Twenty times a year we need a dummy exhaust stack for a toy bulldozer's bonnet. It should be black and look like a short pipe with a swollen silencer and an open end.

The bonnet has a round seat for it, 8.2 mm in diameter, sunk 1.2 mm into a raised collar. Take the floor of that seat as zero. From there a 6.7 mm hole goes down 5.4 mm through a boss. The nearest neighbour is a control stand, whose edge is 11.8 mm from the stack's axis. Upward there is room for 40 mm. The stack does no work, but hands will catch on it when the toy is picked up, so it must not snap off or tip in its hole. Dry, indoors.

A knock at the top tries to lever the stack out, so it gets a real root: a peg of 6.5 mm diameter and 5 mm length, glued in the 6.7 mm hole. Above it the 8 mm stem stands on the seat's floor and is held by the seat's rim as well. The peg's end is chamfered by 0.4 mm to find the hole.

The stack is 18.5 mm high, which keeps the lever short. The stem is straight for 8 mm, swells to 12.7 mm and closes in to 9 mm at the mouth. At its widest it stays about 5.5 mm from the control stand. A 5 mm hole, 5 mm deep with a conical end, makes the mouth look open.

It is a PLA print in black filament, printed upside down on its mouth with the peg upward. The swelling grows at a steep angle both ways, so it needs no support, and a brim holds the small foot on the bed.

CAD program (CadQuery, mm):

```python
"""Exhaust."""

import cadquery as cq

LEAD_IN = 0.4
STACK_D = 8
STACK_PEG = 6.5
STACK_H = 18.5
STACK_BELL = 12.7
STACK_MOUTH = 9
PEG_L = 5

profile = (
    cq.Sketch()
    .polygon([
        (0, -PEG_L), (STACK_PEG / 2 - LEAD_IN, -PEG_L), (STACK_PEG / 2, LEAD_IN - PEG_L), (STACK_PEG / 2, 0), (STACK_D / 2, 0), (STACK_D / 2, 8),
        (STACK_BELL / 2 + 0.3, STACK_H - 5), (STACK_MOUTH / 2, STACK_H), (2.5, STACK_H), (2.5, STACK_H - 5), (0, STACK_H - 7.5), (0, -PEG_L),
    ])
    .vertices(">X")
    .fillet(3)
    .reset()
)

stack = cq.Workplane("XZ").placeSketch(profile).revolve(360, (0, 0, 0), (0, 1, 0))

result = stack
```
